- Free-turning support on the back of a robot's joint drive; it carries the second leg of the bracket that the drive moves.
- 14 in each robot, 28,000 a year.
- Heights are measured outward from the drive's flat back face, in mm. A fixed plastic bush, 6.0 across, stands on the axis. Its 8 mm flange begins at 4.3.
- The bracket's leg, a 1.5 mm sheet, lies at height 4.0. It has four 2.2 holes on a 14 circle and an 8.4 hole for the flange. M2 x 4 screws come from outside.
- The bracket's width varies, so this part must be free to shift 0.3 each way along the axis.
- Load: 20 N across the axis when the robot stands on one leg; allow 60 N for a hard step. Slow swinging, no lubrication.

Four M2 threads must hold in a disc that fits in 4 mm, which speaks for metal. Aluminium 6061-T6 is light and turns well from bar; the holes are drilled and tapped in a jig, and the disc is anodised black.

The disc is 19 mm across and 3 mm thick, so the screws, which reach 2.5 mm past the sheet, find thread all the way. A 9 mm hub stands 0.7 mm further toward the drive. It ends 0.3 mm from the case, and the outer face is 0.3 mm from the bush's flange, which gives the float. If it does touch the drive, only the narrow hub rubs.

The hub also lengthens the bore to 3.7 mm. At 60 N the bush sees 60 / (6 x 3.7) = 2.7 MPa, little for a plastic running dry. The bore is 6.2 mm: with 0.2 mm of play, a slightly crooked bracket doesn't bind.

The part in CadQuery (millimetres):

```python
"""Idler. The drive's axis is z; its flat back face lies at z = -17.5, and outward is -z, so a height h in the brief is z = -17.5 - h."""

import math
import cadquery as cq

FACE = 17.5
HORN_D = 19
HORN_FACE = 21.5
HORN_PCD = 14
HORN_HOLES = [(HORN_PCD / 2 * math.cos(math.radians(a)), HORN_PCD / 2 * math.sin(math.radians(a))) for a in (45, 135, 225, 315)]
IDLER_T, IDLER_HUB, IDLER_BORE, IDLER_FLOAT = 3, 9, 6.2, 0.3  # it floats each way, which takes up a yoke's width

HORN_EDGE = 0.3

r, inner, end = HORN_D / 2, IDLER_T - HORN_FACE, -FACE - IDLER_FLOAT
part = (
    cq.Workplane("XZ")
    .polyline([(IDLER_BORE / 2, -HORN_FACE), (r, -HORN_FACE), (r, inner - HORN_EDGE), (r - HORN_EDGE, inner), (IDLER_HUB / 2, inner), (IDLER_HUB / 2, end), (IDLER_BORE / 2, end)])
    .close()
    .revolve(360, (0, 0, 0), (0, 1, 0))
)
holes = cq.Workplane("XY", origin=(0, 0, -HORN_FACE)).pushPoints(HORN_HOLES).circle(2 / 2).extrude(IDLER_T)  # M2

result = part.cut(holes)
```
